This plate closes the back of a rotary axis and forms the cylinder of its air clamp. Take the casting's seat as zero, inwards positive.

- Casting: on one axis a 190 mm recess runs out from the seat to −10, on the other the seat is an open face; a 164 mm bore runs inwards. Fourteen M5 threads lie on a 174 circle at 15, 50, 75, 90, 105, 130 and 165 degrees and opposite.
- Ring piston, 162 outside and 80 inside: rests at +10 and moves 1.2 mm inwards. Its inner O-ring slides on your plate, at +15 at rest.
- Shaft: 70 mm on one axis, 55 on the other; both lip seals are 90 outside and 10 wide.
- Turning screw heads begin at +23.

Air is at 5 bar, with oil inside and coolant outside. The plate must come off for seal changes. 600 a year, two per table.

Both seals are 90 mm outside, so one plate serves both axes. It is turned from C45 in one piece, which keeps the seal seat, spigot and piston guide concentric.

A 10 mm flange fills the recess flush, or stands proud on the open seat, and a spigot reaches in to +10 as the cylinder's floor. Around it a 3 mm O-ring sits in a groove 2.5 mm deep, squeezed 17%. From the floor a 79.9 mm sleeve runs on to +21. The piston's O-ring stays on it through the whole stroke, and the screw heads still clear by 2 mm. The 71 mm bore passes the larger shaft.

Air pushes the plate out with π/4 × (164² − 80²) × 0.5 = 8 kN, or 575 N per screw, which is light for M5. Their heads are sunk.

Six more M5 threads go through the flange; screws in them press on the seat and jack the plate off. Eight M5 and two M8 threads lie on a 124 circle.

CAD program (build123d, mm):

```python
"""End plate. Z points inwards; the casting's seat, the brief's zero, is at Z = -76."""

from math import cos, radians, sin
from build123d import *

FIT = 0.04
G18, G14 = 9.73, 13.16  # ISO 228 G1/8 and G1/4
PITCH = {5: 0.8, 6: 1, 8: 1.25, 10: 1.5, G18: 0.907, G14: 1.337}
CORE = {5: 4.2, 6: 5, 8: 6.8, 10: 8.5, G18: 8.8, G14: 11.8}
TAP_DEPTH = {5: 10, 6: 14, 8: 19, 10: 21, G18: 9, G14: 13}
CLEAR, SINK = {5: 5.5, 6: 6.6, 8: 9, 10: 11}, {5: (10, 5.5), 6: (11, 6.5), 10: (18, 11)}
BACK = -86
PLATE_SEAT = -76
FLOOR = -66
PLATE_D = 190
SPIGOT_D = 164
BOSS_D = 70
HUB_SEAL = (BOSS_D, 90, 10)
HUB_TAP = 8
HUB_D = 80
HUB_END = -55
GROOVE_W = 4
GROOVE_DEPTH = 2.5
PLATE_RING_Z = -71


def polar(r, angle):
    return r * cos(radians(angle)), r * sin(radians(angle))


def circle_of(d, count, start=0):
    return [polar(d / 2, start + 360 * i / count) for i in range(count)]


PLATE_SCREWS = [polar(87, a + half) for half in (0, 180) for a in (15, 50, 75, 90, 105, 130, 165)]
JACK_HOLES, OPTION_HOLES, OPTION_PINS = circle_of(174, 6), circle_of(124, 4, 15) + circle_of(124, 4, -15), circle_of(124, 2)
UP, DOWN = [(Align.CENTER, Align.CENTER, end) for end in (Align.MIN, Align.MAX)]


def section(*corners):
    """Half section of a turned piece; each corner is (diameter, z) or (diameter, z, chamfer)."""
    with BuildSketch() as half:
        Polygon(*[(d / 2, z) for d, z, *_ in corners], align=None)
        for d, z, size in [c for c in corners if len(c) == 3]:
            chamfer(half.vertices().sort_by_distance((d / 2, z))[0], size)
    return Plane.XZ * half.face()


def groove(d, root, start, end):
    return (d, start), (root, start), (root, end), (d, end)


def at(points, z=0, frame=Pos()):
    return [frame * Pos(x, y, z) for x, y in points]


def under(points, z):
    return [place * Rot(X=180) for place in at(points, z)]


def drill(places, d, depth):
    with Locations(*places):
        Cylinder(d / 2, depth, align=DOWN, mode=Mode.SUBTRACT)


def core_depth(d, depth):
    return depth + 3 * PITCH[d]


def tap(places, d, depth=None):
    drill(places, d, depth or TAP_DEPTH[d])
    drill(places, CORE[d], core_depth(d, depth or TAP_DEPTH[d]))


def counterbore(places, d, through, depth=None):
    drill(places, CLEAR[d], through)
    drill(places, SINK[d][0], depth or SINK[d][1])


(_, seal_d, seal_w), spigot, d, bore = HUB_SEAL, SPIGOT_D - FIT, PLATE_D - 0.5, BOSS_D + 1
with BuildPart() as plate:
    revolve(section((seal_d, BACK, 0.5), (d, BACK, 0.5), (d, PLATE_SEAT, 0.5), (spigot, PLATE_SEAT),
                    *groove(spigot, SPIGOT_D - 2 * GROOVE_DEPTH, PLATE_RING_Z - GROOVE_W / 2, PLATE_RING_Z + GROOVE_W / 2), (spigot, FLOOR, 1), (HUB_D - 0.1, FLOOR),
                    (HUB_D - 0.1, HUB_END, 1), (bore, HUB_END), (bore, BACK + seal_w), (seal_d, BACK + seal_w)))
    counterbore(under(PLATE_SCREWS, BACK), 5, PLATE_SEAT - BACK)
    tap(under(JACK_HOLES, BACK), 5)
    tap(under(OPTION_HOLES, BACK), 5, HUB_TAP)
    tap(under(OPTION_PINS, BACK), 8, HUB_TAP)

result = plate.part
```
